- Job: joins the left and right halves of a mower's welded steel frame at the front, so that they stay parallel.
- Datum: the middle of the machine, at the height of the side rails' axis.
- Neighbours: two upright posts of 40 mm square tube. Their inner faces are 358 mm left and right of the datum, and their lower ends 20 mm below it.
- Room: an exhaust pipe passes 145 mm left of the datum. Its top is 31 mm below it.
- Load: on a 45° side slope the hanging deck pushes the front of the frame sideways with 280 N, 540 mm from the next post. Take 150 N m of bending at a joint as the worst case.
- Outdoors, wet grass and exhaust warmth.
- 300 a year.

The gap between the posts sets the length at 716 mm, with both ends cut square. I take the posts' own section, 40 × 40 mm. The faces then lie flush for welding all round, and the underside ends level with the posts, 11 mm above the exhaust pipe.

With a 2.5 mm wall the section modulus is about 4.2 cm³, so 150 N m gives 36 MPa. S235 yields at 235 MPa. A thinner wall would also carry the load, but this one is the same stock as the posts and suits the same weld settings.

The tube is sawn from stock and needs no holes. It is powder coated with the welded frame.

CAD program (CadQuery, mm):

```python
"""Front tube. The origin is the middle of its left end, 358 mm left of the datum; x runs to the right and z up."""

import cadquery as cq

TUBE, WALL, TUBE_R = 40, 2.5, 4
FRAME_Y = 398
INNER_Y = FRAME_Y - TUBE


def tube(length, w=TUBE, h=TUBE, wall=WALL, r=TUBE_R):
    """Box tube along x, w along y and h along z."""
    outer = cq.Workplane("XY").box(length, w, h, centered=(False, True, True)).edges("|X").fillet(r)
    bore = (
        cq.Workplane("XY")
        .box(length, w - 2 * wall, h - 2 * wall, centered=(False, True, True))
        .edges("|X")
        .fillet(r - wall)
    )
    return outer.cut(bore)


result = tube(length=2 * INNER_Y)
```
